Four arms carry the bed of a large 3D printer, and each corner is left with a gap of 1 to 3 mm, nominally 2 mm, between the bed frame's upright end face and its arm. We need a filler, so that screwing the arm tight doesn't strain the vertical guides. Take the first pair of screws as datum. Two pairs of M6 screws cross the gap at 0 and 40 mm, each pair 20 mm above and below the middle. The arm's face is 60 mm high and starts at -15 mm; the frame's face is 80 mm high, ends at 85 mm and has a slot 8.2 mm wide along each of the two rows of screws. The lifting force of 500 N acts at 185 mm, and the joint holds it by friction, with about 5.5 kN in each screw. The place is warm and dry. Four go into each machine, 160 a year.

The filler must pass the clamping force without settling, or the friction is lost. Steel sheet does that, and it comes in the thicknesses the gap calls for; the drawn piece is the nominal 2 mm, in DC01.

I cover nearly all of the shared face: 60 mm high and 95 mm long, from -15 to 80 mm, which stops 5 mm short of the frame's end. Four screws at 5.5 kN press on about 4,140 mm² beside the frame's slots, so the pressure stays at a few MPa and marks neither neighbour.

Four 6.6 mm holes clear the M6 screws. The outline is laser-cut, so all thicknesses share one drawing. Tumbling matters here, since a burr would hold the faces apart. Zinc plating keeps off rust.

The part in build123d (millimetres):

```python
"""Bed shim. x counts from the middle of the bed, so the first pair of screws is at x = 465; y counts from the middle of the height, and z runs through the thickness."""

from build123d import *

CELL = 40
ARM_H = 60
ARM_SCREWS = (465, 505)
SHIM_T = 2  # nominal: each corner takes the shim of 1 to 3 that fills its gap, so the guides run unstrained
FINE = 1.5
PITCH = {3: 0.5, 4: 0.7, 5: 0.8, 6: 1, 8: 1.25, 12: 1.75, 24: FINE}
REAM_STOCK = 0.2
REAM_RUN_OUT = 1.5
CLEAR = {3: 3.4, 4: 4.5, 5: 5.5, 6: 6.6, 8: 9}
X, Y, Z = Vector(1, 0, 0), Vector(0, 1, 0), Vector(0, 0, 1)
UP = (Align.CENTER, Align.CENTER, Align.MIN)
CUT = Mode.SUBTRACT


def at(point, out=Z, along=None):
    """A place whose z points out of a face, and whose x runs along it."""
    return Location(Plane(Vector(point), along or (Y if abs(out.X) > 0.9 else X), out))


def level(points, z, out=Z):
    return [at((x, y, z), out) for x, y in points]


def span(size, middle=0):
    return (middle - size / 2, middle + size / 2)


def disc(d, z, middle=(0, 0), mode=Mode.ADD):
    with Locations((*middle, min(z))):
        Cylinder(d / 2, abs(z[1] - z[0]), align=UP, mode=mode)


def prism(points, z, r=0, mode=Mode.ADD):
    """An outline (x, y, or x, y, corner radius) drawn up between two heights."""
    with BuildSketch(Plane.XY.offset(z[0]), mode=Mode.PRIVATE) as plan:
        Polygon(*[p[:2] for p in points], align=None)
        for p in points:
            if radius := p[2] if len(p) > 2 else r:
                fillet(plan.vertices().sort_by_distance((*p[:2], 0))[0], radius)
    extrude(plan.sketch, z[1] - z[0], dir=Z, mode=mode)


def hole(spots, d, depth, tap=False, blind=False, sink=0, head=None, ream=False):
    """Drilled holes. sink: a countersink's diameter; head: a counterbore's diameter and depth."""
    core, deep = (d - PITCH[d], depth + 3 * PITCH[d]) if tap else (round(d - REAM_STOCK, 1), depth + REAM_RUN_OUT) if ream else (d, depth)
    mouth = [(sink / 2, 0), (d / 2, (d - sink) / 2)] if sink else [(head[0] / 2, 0), (head[0] / 2, -head[1]), (d / 2, -head[1])] if head else [(d / 2, 0)]
    floor = [*([(core / 2, -depth), (core / 2, -deep)] if tap or ream else []), (0, -deep - 0.3 * core)] if blind else [(0, -depth)]
    with BuildPart(mode=Mode.PRIVATE) as drill:
        turned([(0, 0), *mouth, (d / 2, -depth), *floor])
    with Locations(*spots):
        add(drill.part, mode=CUT)


def turned(profile, mode=Mode.ADD):
    """A profile (radius, z) revolved about z."""
    with BuildSketch(Plane.XZ, mode=Mode.PRIVATE) as half:
        Polygon(*profile, align=None)
    revolve(half.sketch, Axis.Z, mode=mode)


def corners(x, y):
    return [(x[0], y[0]), (x[1], y[0]), (x[1], y[1]), (x[0], y[1])]


def cells(count, cell=CELL):
    return [(k - (count - 1) / 2) * cell for k in range(count)]


outline = corners((ARM_SCREWS[0] - 15, ARM_SCREWS[1] + 40), span(ARM_H))
t = SHIM_T
screws = [(x, y) for x in ARM_SCREWS for y in cells(2)]
d = CLEAR[6]
r = 2
ports = ()

with BuildPart() as sheet:
    prism(outline, (0, t), r)
    for port_d, x, y in ports:
        disc(port_d, (0, t), (x, y), CUT)
    if screws:
        hole(level(screws, t), d, t)

result = sheet.part
```
